Behind six drive bays a wall must hold a circuit board with card sockets and make all cooling air pass through the bays. Datum: x from the middle, z from the ground; its front face is y = 0.

- Walls at x = ±207.8, with 4.1 mm holes at y = 9, z = 190, 430, 670 and 810; floor at z = 129.2, with side flanges inside the walls up to z = 144; cover underside at z = 919.
- Sockets 9 x 66 mm: x = 42, z = 224, 362, 500 and 638; x = 152.4, z = 405.5 and 589.5.
- The board spans x = 30 to 192 and z = 173 to 690. Its face is at y = 8, on supports 42 mm above and below each socket's centre and at (184, 182), (184, 266), (112, 182), (112, 266) and (184, 680).
- Shelf flanges in front have 4.1 mm holes: x = -156.8 and 43.2, z = 153, 291, 429, 567 and 705; x = 151.6, z = 337, 521 and 705.
- Plugging a card pushes 100 N.
- Fan openings total 19,000 mm².
- 5,000 a year.

The push of a card settles the layout. A 1.2 mm sheet this wide would bow, so it is riveted to every shelf flange at the 13 holes given. One row lies almost in line with the left sockets, at x = 43.2 against 42, and the shelves then hold the sheet forward.

It is galvanised steel, turret punched, with 16 mm side flanges bent to the rear for the wall rivets. The sheet runs from the floor to z = 918.5, only 0.5 mm below the cover, so little air gets round it.

Socket openings are 12 x 69 mm, which leaves 1.5 mm all round. Sixty slots of 60 x 11 mm open 39,600 mm² beside the board, twice the fan openings. Another 24 of 28 x 11 mm lead into the gap in front of it. The 17 board supports are standoffs clinched into 4.2 mm holes.

The part in FreeCAD (millimetres):

```python
"""Bulkhead. It reaches the cover, so that all the fans' air comes through the bays.

Its front face, the brief's y = 0, is at y = 405 here; x and z are the brief's.
"""

import FreeCAD as App
import Part
from FreeCAD import Vector

BOTH = (-1, 1)

HALF = 210
HEIGHT = 920
T = 1.2
SKIN = 1
FLANGE, RIVET_IN, RIVET_HOLE = 16, 9, 4.1       # chassis flanges
WALL_X = HALF - SKIN
INSIDE = WALL_X - T
FLOOR_Z = 128
WALL_TOP = 915
FLOOR_TOP = FLOOR_Z + T
BAY_Y, BAY_D, SHELF_Z, TRAY_PITCH, MEDIA_PITCH, BAY_W = 100, 305, 162, 138, 184, 302
DECK_Z = SHELF_Z + 4 * TRAY_PITCH
DIVIDER_X = BAY_W - INSIDE
MEDIA_W = INSIDE - DIVIDER_X - T
TRAY_X, MEDIA_X = BAY_W / 2 - INSIDE, INSIDE - MEDIA_W / 2
TRAY_BAYS = [SHELF_Z + i * TRAY_PITCH for i in range(4)]
MEDIA_BAYS = [SHELF_Z + i * MEDIA_PITCH for i in range(3)]
BULKHEAD_Y = BAY_Y + BAY_D
BOARD_T = 1.6
BASE_H = 10
LATTICE = 40
CARD_Z, FOOT_X = 52, -18
SOCKET = (9, 66, 15)
MODULE_H = 167
BRACKET_Z = 7.5
TRAY_CARD_X = TRAY_X + 2 * LATTICE - FOOT_X
CARDS = [(TRAY_CARD_X, z + BASE_H) for z in TRAY_BAYS] + [(MEDIA_X, z + BRACKET_Z) for z in MEDIA_BAYS[1:]]
SOCKETS = [(x + BOARD_T / 2, z + CARD_Z) for x, z in CARDS]
SOCKET_POSTS = [(x, z + s * 42) for x, z in SOCKETS for s in BOTH]
BACKPLANE_HOLES = SOCKET_POSTS + [(184, 182), (184, 266), (112, 182), (112, 266), (184, 680)]
BULKHEAD_RIVETS = [(BULKHEAD_Y + RIVET_IN, z) for z in (190, 430, 670, 810)]
TRAY_TIES, MEDIA_TIES = (-100, 100), (0,)     # the shelves back the bulkhead in line with its sockets
TIES = [(TRAY_X + x, z - RIVET_IN) for z in TRAY_BAYS + [DECK_Z] for x in TRAY_TIES]
TIES += [(MEDIA_X + x, z - RIVET_IN) for z in MEDIA_BAYS[1:] + [DECK_Z] for x in MEDIA_TIES]


def grid(u, v, du, dv, nu, nv):
    return [(u + (i - (nu - 1) / 2) * du, v + (k - (nv - 1) / 2) * dv) for i in range(nu) for k in range(nv)]


y, low = BULKHEAD_Y, FLOOR_Z + FLANGE + 4


def rounded_block(half, front, radius):
    """Block from the plane y = front, with its two upright front edges rounded."""
    block = Part.makeBox(2 * half, FLANGE, WALL_TOP - low, Vector(-half, front, low))
    edges = []
    for edge in block.Edges:
        a, b = [v.Point for v in edge.Vertexes]
        if abs(a.z - b.z) > 1 and abs(a.y - front) < 1e-6:
            edges.append(edge)
    return block.makeFillet(radius, edges)


def round_holes(points, diameter):
    return [Part.makeCylinder(diameter / 2, T + 2, Vector(x, y - 1, z), Vector(0, 1, 0)) for x, z in points]


def windows(points, w, h):
    return [Part.makeBox(w, T + 2, h, Vector(x - w / 2, y - 1, z - h / 2)) for x, z in points]


# folded sheet with a flange at each side
folded = rounded_block(INSIDE, y, 2 * T)
hollow = rounded_block(INSIDE - T, y + T, T)

# the web runs on past the flanges, to the floor and the cover
bottom, top = FLOOR_TOP, HEIGHT - SKIN - 0.5
web = Part.makeBox(2 * (INSIDE - 4), T, top - bottom, Vector(-(INSIDE - 4), y, bottom))

# clearance holes under fasteners
rivets = [
    Part.makeCylinder(RIVET_HOLE / 2, 2 * WALL_X, Vector(-WALL_X, v, z), Vector(1, 0, 0))
    for v, z in BULKHEAD_RIVETS
]

tray_vents = [q for z in TRAY_BAYS for q in grid(-92, z + 62, 66, 22, 3, 5)]
media_vents = [q for z in MEDIA_BAYS[1:] for q in grid(MEDIA_X, z + MODULE_H / 2, 66, 22, 2, 6)]

openings = (
    rivets
    + round_holes(TIES, RIVET_HOLE)
    + round_holes(BACKPLANE_HOLES, 4.2)
    + windows(SOCKETS, SOCKET[0] + 3, SOCKET[1] + 3)
    + windows(tray_vents, 60, 11)
    + windows(media_vents, 28, 11)
)

result = folded.cut(hollow).fuse(web).removeSplitter().cut(openings)
Part.show(result)
```
